A serving robot's head stands on a slim post, which needs steadying near its top by the two side frames. One tie per robot, 600 a year.

Datum: the middle of the post's rear face, level with the tie's fixing screws; x sideways, y rearward, z up, mm. The post is 40 wide and 20 deep. The frames' upright inner faces are at x ±178.5, each with an M5 rivet nut at y −15, z 0, whose 1 mm head offers a seat at x ±177.5. On the same faces, shelf brackets begin at z 8 and reach back to y −1.5. The top shelf's rear edge is at y −23, from z 25 to 42. The head's mounting plate is at z 43.

When staff push the robot by its head, the post loads the tie with 120 N fore or aft. It is in sight and gets wiped.

The shelf brackets fill the frames' faces above z 8, so the tie can only be fixed below them but has to cross behind them. A 2 mm sheet of DC01, laser-cut and folded, does both: a web from z 15 to 40, cut down to z 36 behind the post, and at each end a 14 mm high tab that drops to the screw and folds forward.

Fore-and-aft load bends the web flat, its weak way. A flange folded forward along the top, 22 mm deep overall, stiffens it and stays 3 mm off the shelf.

The flange is interrupted by the post, with a 0.5 mm gap on each side. There 60 N × 157 mm = 9.4 N m would overload the bare web, so the flange's ends must be welded to the post; with them the stress there is under 40 MPa. The 14 mm necks above the tabs see about 96.

The tabs' holes are 6.5 mm, to take up the welded frames' tolerance.

Sharp laser-cut edges would cut a hand that wipes the tie, and paint thins out on them. So the flat blank is brushed on both faces, to a 0.3 mm break on all cut edges, before it is folded, welded and painted.

The part in build123d (millimetres):

```python
"""Post tie. Lies behind the post (y = 0), with a flange to each side of it; the tabs' screws are at z = 0."""

from build123d import *

LOOSE = {3: 4, 4: 5.5, 5: 6.5, 6: 8}  # clearance holes that meet folded or welded pieces
RIVET_HEAD = 1
FRAME_X = 188.5
RAIL_W = 20
UPRIGHT_Y = 263
INNER_X = FRAME_X - RAIL_W / 2
LUG_X = INNER_X - RIVET_HEAD
POST_W = 40
POST_D = 20
POST_Y = 268
TIE_T, TIE_Z, TIE_DEEP, TIE_TAB, TIE_GUSSET, TIE_SCREW_Z = 2, (1013, 1038), 25, 14, 14, 998
CUT = Mode.SUBTRACT


def beside(points, t):
    """The same line, t further to its left."""
    ways = [(Vector(b) - Vector(a)).normalized() for a, b in zip(points, points[1:])]
    left = [Vector(-w.Y, w.X) for w in ways]
    moved = [Vector(p) + (m + n) * (t / (1 + m.dot(n))) for p, m, n in zip(points, left[:1] + left, left + left[-1:])]
    return [(p.X, p.Y) for p in moved]


def folded(plane, points, t, radii=None):
    """Section of a folded sheet: one face runs along the points, the metal lies to their left. Inside radii are t unless given."""
    other = beside(points, t)
    with BuildSketch(plane) as section:
        Polygon(*points, *reversed(other), align=None)
        for k, r in enumerate(radii or [t] * (len(points) - 2), 1):
            a, b, c = map(Vector, points[k - 1:k + 2])
            outside, inside = (points[k], other[k]) if (b - a).cross(c - b).Z > 0 else (other[k], points[k])
            fillet(section.vertices().sort_by_distance((*inside, 0))[0], r)
            fillet(section.vertices().sort_by_distance((*outside, 0))[0], r + t)
    return section.sketch


def outline(points, radii=0, plane=Plane.XY):
    """A polygon with one corner radius, or one for each corner."""
    with BuildSketch(plane) as shape:
        Polygon(*points, align=None)
        for p, r in zip(points, radii if isinstance(radii, (list, tuple)) else [radii] * len(points)):
            if r:
                fillet(shape.vertices().sort_by_distance((*p, 0))[0], r)
    return shape.sketch


def circles(d, spots=((0, 0),), plane=Plane.XY):
    with BuildSketch(plane) as shape:
        with Locations(*spots):
            Circle(d / 2)
    return shape.sketch


low, high, ear = TIE_Z[0] - TIE_SCREW_Z, TIE_Z[1] - TIE_SCREW_Z, LUG_X - 2 * TIE_T
half = [(ear - TIE_GUSSET, low), (ear - 6, -TIE_TAB / 2), (ear, -TIE_TAB / 2), (ear, high - 2 * TIE_T)]
# The blank's cut edges are brushed to a 0.3 mm break before folding; the break isn't modelled.
with BuildPart() as tie:
    extrude(outline(half + [(-x, z) for x, z in reversed(half)], plane=Plane.XZ), -TIE_T)
    tab = extrude(folded(Plane.XY, [(LUG_X, TIE_T - TIE_DEEP), (LUG_X, TIE_T), (ear - 2, TIE_T)], TIE_T), TIE_TAB / 2, both=True)
    flange = extrude(folded(Plane.YZ.offset(POST_W / 2 + 0.5), [(TIE_T, low), (TIE_T, high), (-POST_D, high)], TIE_T), ear - 3 - POST_W / 2)
    mirror([tab, flange], Plane.YZ)
    extrude(circles(LOOSE[5], [(UPRIGHT_Y - POST_Y - POST_D / 2, 0)], Plane.YZ), LUG_X, both=True, mode=CUT)

result = tie.part
```
